A surgeon sets the length of a strut by hand, and this sleeve locks or frees that setting. It surrounds a 13 mm tube nose from which two opposite keys push outward, with 325 N each, or 650 N if one bears alone. Locked, their curved backs, 3.8 mm wide, lie 6.49 mm from the axis; to let go they must move out 0.85 mm. A 2 mm pin fixed in the tube, 90 degrees from the keys, stands out to 9.2 mm. A spring presses the sleeve down on a 14.8 mm retaining ring, and 1.5 mm is free above it once a safety nut is backed off. Measured up from the tube's lower end, the ring's top lies at 1.15 mm, the middle of the keys, which are 7.93 mm long, at 6.3 mm, the pin at 6.5 mm and the foot of the safety nut, when home, at 11.5 mm. A colour clip of 18.4 mm bore and 9.6 mm height snaps round it. No single knock or twist may open it. Steam, sweat, no oil; 3,000 a year.

Opening must take two different movements, so the sleeve has an L-shaped bayonet slot on the fixed pin: lift 1.4 mm against the spring, then turn 60 degrees. The lift fits the 1.5 mm that the safety nut frees. In the open position a shallow rest keeps the sleeve raised, so the safety nut can't go home over an unlocked strut.

The bore is 13.08 mm, nearly the keys' own curve, so they bear on a surface and not on a line. Two lobes reach out to 7.5 mm from the axis. After the turn they stand over the keys, which need 7.34 mm.

Keys that press and slide dry call for stainless 420, turned, milled, hardened and ground where they bear. The outside is 21 mm, with an 18.4 mm recess for the clip; 1.7 mm of wall remains over the lobes. A counterbore below takes the retaining ring.

The model, in build123d:

```python
"""Release sleeve, as it stands locked: z runs up the strut, the tube's lower end is at z = 35 and the fixed pin points to +x."""

import math
from build123d import *

TUBE_END = 35
RETAINER_OD = 14.8
RETAINER_T = 0.45
RETAINER_Z = (35.7, 36.25)
SLEEVE_D, SLEEVE_TOP, SLEEVE_BORE, CLIP_SEAT_D, CLIP_Z = 21, 46.5, 13.08, 18.4, (35.8, 45.6)
LOBE_R = 4.5
LOBE_OFFSET = 3
RELEASE_TURN = 60
RELEASE_LIFT = 1.4
BAYONET_Z = 41.5
BAYONET_SLOT = 2.1
LOCK_REST = 0.15
OPEN_REST = 0.2


def polar(r, angle, centre=(0, 0)):
    return centre[0] + r * math.cos(math.radians(angle)), centre[1] + r * math.sin(math.radians(angle))


SLEEVE_SEAT = RETAINER_Z[0] + RETAINER_T


def broken(outline):
    """The outline as (radius, z), with its corners chamfered."""
    corners, points = [Vector(p[0] / 2, p[1]) for p in outline], []
    for i, (p, here) in enumerate(zip(outline, corners)):
        sides = (corners[i - 1], corners[(i + 1) % len(corners)])
        points += [here + (side - here).normalized() * p[2] for side in sides] if len(p) > 2 else [here]
    return [(p.X, p.Y) for p in points]


def half_section(outline):
    with BuildSketch(Plane.XZ, mode=Mode.PRIVATE) as section:
        with BuildLine():
            Polyline(*broken(outline), close=True)
        make_face()
    return section.sketch


SLEEVE = [(SLEEVE_BORE, SLEEVE_TOP, 0.3), (SLEEVE_D, SLEEVE_TOP), (SLEEVE_D, CLIP_Z[1]), (CLIP_SEAT_D, CLIP_Z[1]), (CLIP_SEAT_D, CLIP_Z[0]), (SLEEVE_D, CLIP_Z[0]),
          (SLEEVE_D, TUBE_END, 0.3), (RETAINER_OD + 0.4, TUBE_END), (RETAINER_OD + 0.4, SLEEVE_SEAT), (SLEEVE_BORE, SLEEVE_SEAT)]


def radial(angle, z=0):
    """A plane through the strut's axis that looks outward at this angle; its y runs along the strut."""
    return Plane((0, 0, z), x_dir=(*polar(1, angle + 90), 0), z_dir=(*polar(1, angle), 0))


def bayonet_slot(angle):
    """The half of the L-shaped slot that ends at this angle. Only the locked end has a leg: open, the sleeve stays lifted in a shallow rest,
    so that the safety nut can't go home and the tube's black nose stands out below."""
    leg = RELEASE_LIFT + LOCK_REST if angle == 0 else OPEN_REST
    channel = math.copysign(CLIP_SEAT_D / 2 * math.sin(math.radians(RELEASE_TURN / 2)), -RELEASE_TURN / 2 - angle)
    with BuildSketch(radial(angle, BAYONET_Z), mode=Mode.PRIVATE) as slot:
        with Locations((0, leg / 2 - RELEASE_LIFT)):
            SlotCenterToCenter(leg, BAYONET_SLOT, rotation=90)
        with Locations((channel / 2, -RELEASE_LIFT)):
            SlotCenterToCenter(abs(channel), BAYONET_SLOT)
    return slot.sketch


with BuildPart() as sleeve:
    revolve(half_section(SLEEVE), Axis.Z)
    with Locations((0, 0, SLEEVE_TOP)), PolarLocations(LOBE_OFFSET, 2, 90 - RELEASE_TURN):
        Hole(LOBE_R, SLEEVE_TOP)
    for angle in (0, -RELEASE_TURN):
        extrude(bayonet_slot(angle), SLEEVE_D, mode=Mode.SUBTRACT)

result = sleeve.part
```
